Design the surface on which letters are laid in a counter scale. Its centre is the datum; x runs along the scale's beam and y across it.

It rests on two iron arms whose outer faces lie at y = ±29. Their flat tops are about 27 mm long in x. At y = ±20 a 3 mm brass tail stands up from each arm, to be spread into the plate; the finished top must be smooth.

Letters weigh up to 16 oz (4.5 N) and may lie right at the edge. Most are envelopes of 110 x 240 mm, laid with the long side in y. On one side a sliding weight comes within 60 mm of the centre in x. In y the scale may reach 65 mm each way. Keep the weight down, since it hangs on the pivots. Dry indoor use, handled all day. We make 2,000 a year and have no press tools.

Without press tools a flat sheet is the natural answer: C260 brass, laser cut, polished and lacquered. It measures 84 x 118 mm. Its edge stays 18 mm from the sliding weight, and it carries a long envelope along about half its length.

The thickness is 0.8 mm, which makes it about 68 g. The worst case in weighing is a full load at a corner, 41 mm from the arm: 4.5 × 41 = 185 N mm. Even if only a 27 mm width resisted, that is 64 MPa, which brass sheet bears easily.

The two 3.2 mm holes are countersunk at 90° to 4.2 mm from above, 0.5 mm deep. The tails spread into these cones and are dressed flush, so envelopes slide over them. The holes are 0.2 mm wider than the tails, because 3 mm holes have no clearance on them, and any error in the 40 mm between the tails then keeps the plate from going on. The corners are rounded to 1 mm.

CAD program (CadQuery, mm):

```python
"""Letter plate."""

import cadquery as cq

BEARING_Y = 20
PLATE_L, PLATE_W, PLATE_T, PLATE_R = 84, 118, 0.8, 1
RIVET_D = 3
RIVET_PLAY = 0.2  # lets the plate drop over both tails
RIVET_SINK = 0.5

result = (
    cq.Workplane("XY")
    .box(PLATE_L, PLATE_W, PLATE_T, centered=(True, True, False))
    .edges("|Z")
    .fillet(PLATE_R)
    .faces(">Z")
    .workplane(origin=(0, 0, PLATE_T))
    .pushPoints([(0, BEARING_Y), (0, -BEARING_Y)])
    .cskHole(RIVET_D + RIVET_PLAY, RIVET_D + RIVET_PLAY + 2 * RIVET_SINK, 90)
)
```
